An exoskeleton's foot swings on this part at each step.
- Two cheeks, each 4 mm thick with a 12 mm hole, stand 20.3 mm apart. The pin bridges them. Datum: the outer face of one cheek; the other outer face is 28.3 mm away.
- Between them a lever turns on two composite bushes of 12 mm bore, each 9 mm long with its flange, their middles about 11 mm apart.
- Movement: 40° in all, at walking pace.
- Worst load, as the wearer pushes off: 2.2 kN across the pin, with 48 N m tipping the lever sideways.
- It must come out by hand tools for changing the bushes, and must not creep out in use.
- Damp floors and cleaning fluids; 120 a year.

The tipping moment decides the strength more than the direct load. It adds about 2 kN to the 1.1 kN on one cheek. That 3.1 kN acts 6.7 mm from the nearest bush's middle, so the pin bends with 21 N m. At 12 mm its section modulus is 169 mm³ and the stress about 123 MPa, which 303 stainless bears without hardening. It also stands the damp.

The pin is turned from bar. Where the bushes run it is ground to 11.975 mm, for a smooth running fit in them.

One end has a head 15 mm across and 2 mm thick. The other has a groove, 8 mm in diameter and 1.1 mm wide, for a standard retaining clip. The groove starts 28.5 mm from the head, so the cheeks have 0.2 mm of play and aren't squeezed on the lever. It lies outside them, where the pin no longer bends.

The model, in FreeCAD:

```python
"""Ankle pin."""

import FreeCAD as App
import Part
from FreeCAD import Vector

FRAME_T = 20.3
CHEEK_T = 4
ANKLE_PIN = 12
ANKLE_PIN_FIT = 0.025  # f7, ground, for the composite bushes


def lathe(*profile):
    """Revolves corners (diameter, z) about z."""
    points = [Vector(d / 2, 0, z) for d, z in profile]
    face = Part.Face(Part.makePolygon(points + points[:1]))
    return face.revolve(Vector(0, 0, 0), Vector(0, 0, 1), 360)


grip, shank = FRAME_T + 2 * CHEEK_T + 0.2, ANKLE_PIN - ANKLE_PIN_FIT
pin = lathe((0, 2), (14, 2), (15, 1.5), (15, 0), (shank, 0), (shank, -grip), (8, -grip), (8, -grip - 1.1), (shank, -grip - 1.1),  # groove for DIN 6799 8
            (shank, -grip - 2.5), (shank - 1, -grip - 3), (0, -grip - 3))

result = pin
Part.show(result)
```
